Design the lid of the switch box on a cement mixer's motor. The box holds mains wiring, so the lid must not feed a flame, and the closed box must reach IP44.

Work from the centre of the box's rim, which is flat and measures 150 × 124 mm with 8 mm corners. Ears 9 mm wide reach out to screw holes at ±81.5 and ±44 mm, piloted for 3.5 mm tapping screws. The seal is a foam sheet, 152.4 × 126.4 × 3 mm, which will be glued into the lid and should be squeezed to 2 mm.

A rain hood covers the box, and its side edges hang 7.4 mm above the rim. Expect splashes, sun and site knocks. An electrician opens it now and then. 2,000 a year.

Flatness matters most here, because the foam seals only where the lid presses it. I mould the lid in unfilled, flame-retardant PA6; glass fibre would make it stiffer but could warp it.

Four round pads, 2 mm high, stand round the screw holes and stop on the box's ears. However hard the screws are driven, the foam ends at 2 mm there. Midway along the long sides the lid can bow and squeeze it less, so a soft foam is needed and IP44 must be tested.

A skirt hangs 3 mm below the rim, 1.5 mm clear of it all round, so that splashes drip off before they reach the foam. It follows the ears as well.

The top is 2.5 mm thick and lies 4.5 mm above the rim, under the hood's edges. With 1 degree of draft and 3.9 mm through holes, the lid leaves a plain two-part mould without slides.

The part in FreeCAD (millimetres):

```python
"""Box lid. The box's rim is at z = 0; four pads stop the lid there."""

import math

import FreeCAD as App
import Part
from FreeCAD import Vector

BOX_L = 150
BOX_W = 124
BOX_WALL = 2.5
BOX_DRAFT = 1
BOX_CORNER = 8
LID_SCREWS = (BOX_L + 13, 88)
EAR_D = 9
FOAM_GAP = 2
FOAM_OVER = 1.2
SKIRT = 3


def box_rim(grow, height):
    """The box from above, with four ears for the lid's screws."""
    x, y = BOX_L / 2 + grow, BOX_W / 2 + grow
    corner = BOX_CORNER + grow
    ear_x, ear_y = LID_SCREWS[0] / 2, LID_SCREWS[1] / 2
    ear_r = EAR_D / 2 + grow
    bottom, top = -SKIRT, height - SKIRT
    draft = height * math.tan(math.radians(BOX_DRAFT))

    def prism(points, along):
        return Part.Face(Part.makePolygon(points + points[:1])).extrude(along)

    def cone(cx, cy, r1, r2, start, angle):
        centre = Vector(cx, cy, bottom)
        sector = Part.makeCone(r1, r2, height, centre, Vector(0, 0, 1), angle)
        return sector.rotated(centre, Vector(0, 0, 1), start)

    # Middle, with the two long walls
    middle = prism(
        [
            Vector(corner - x, -y, bottom),
            Vector(corner - x, y, bottom),
            Vector(corner - x, y - draft, top),
            Vector(corner - x, draft - y, top),
        ],
        Vector(2 * (x - corner), 0, 0),
    )
    parts = []

    # Short walls, before, between and after the ears
    for y1, y2 in (
        (corner - y, -ear_y - ear_r),
        (ear_r - ear_y, ear_y - ear_r),
        (ear_y + ear_r, y - corner),
    ):
        parts.append(
            prism(
                [
                    Vector(-x, y1, bottom),
                    Vector(x, y1, bottom),
                    Vector(x - draft, y1, top),
                    Vector(draft - x, y1, top),
                ],
                Vector(0, y2 - y1, 0),
            )
        )

    quadrants = ((1, 1, 0), (-1, 1, 90), (-1, -1, 180), (1, -1, 270))
    for sx, sy, start in quadrants:
        parts.append(
            cone(sx * (x - corner), sy * (y - corner), corner, corner - draft, start, 90)
        )

    for cy in (-ear_y, ear_y):
        # The inner corners beside the ears are sharp at the bottom and round above
        base = Part.makeBox(2 * x, 2 * ear_r, height, Vector(-x, cy - ear_r, bottom))
        base = base.cut(
            [
                cone(sx * x, cy + sy * ear_r, 0, draft, start + 180, 90)
                for sx, sy, start in quadrants
            ]
        )
        parts.append(base)

        for s in (1, -1):
            parts.append(
                prism(
                    [
                        Vector(s * x, cy - ear_r, bottom),
                        Vector(s * x, cy + ear_r, bottom),
                        Vector(s * x, cy + ear_r - draft, top),
                        Vector(s * x, cy - ear_r + draft, top),
                    ],
                    Vector(s * (ear_x - x), 0, 0),
                )
            )
            parts.append(cone(s * ear_x, cy, ear_r, ear_r - draft, -90 * s, 180))

    return middle.fuse(parts).removeSplitter().Solids[0]


lid = box_rim(FOAM_OVER + 2.3, SKIRT + FOAM_GAP + BOX_WALL)
top_edges = [e for e in lid.Edges if e.BoundBox.ZMin > FOAM_GAP + BOX_WALL - 0.1]
lid = lid.makeFillet(1, top_edges)
inside = box_rim(FOAM_OVER + 0.3, SKIRT + FOAM_GAP)

screws = [
    Vector(sx * LID_SCREWS[0] / 2, sy * LID_SCREWS[1] / 2, 0)
    for sx in (-1, 1)
    for sy in (-1, 1)
]
pads = [Part.makeCylinder(EAR_D / 2 + 0.7, FOAM_GAP, p) for p in screws]
holes = [Part.makeCylinder(1.95, FOAM_GAP + BOX_WALL, p) for p in screws]

result = lid.cut(inside).fuse(pads).cut(holes)
Part.show(result)
```
